When a finger drive runs against its open stop, the lead screw pushes backward. Something has to take that push at the end of the screw.

The screw is stainless steel and ends in a flat face 2.4 mm in diameter, turning at up to 3,900 rpm when the cells are full. Behind it stands an aluminium gear cover. The cover has a 7 mm bearing seat on the same axis, and 1.2 mm of metal behind the seat's floor, at least half of which must stay. The screw's end stands 0.15 mm short of that floor and the bearing 0.3 mm short; under the push both move back together until the screw's end bears. The outer ring of the bearing must not touch your part.

The push is about 30 N when the drive looks for its stop, and 154 N if it arrives at full current. It lasts a second or less. Some grease is present. Make 800 a year.

Steel turning on bare aluminium would gall, so the screw's end gets a bronze disc to run on. At 154 N on a 2.4 mm face the pressure is 34 MPa, which phosphor bronze stands for a second; at the usual 30 N it is under 7 MPa.

The disc is 5 mm in diameter: wider than the screw's end, and narrower than the 7 mm bearing, so the cover can hold it in a shallow pocket of its own. At 0.5 mm thick it leaves 0.7 mm of the cover behind it. It lies flush with the seat's floor: it reaches under the bearing's outer ring, but stays 0.15 mm clear of it when the screw's end bears. It is bonded in, as there is no depth for a screw or a press fit.

It is faced and parted from bar and then tumbled to take off the burrs. Both faces are alike, so it cannot be fitted the wrong way round.

The part in CadQuery (millimetres):

```python
"""Thrust pad."""

import cadquery as cq

THRUST_PAD = (5, 0.5)

diameter, thickness = THRUST_PAD

result = cq.Workplane("XY").circle(diameter / 2).extrude(thickness)
```
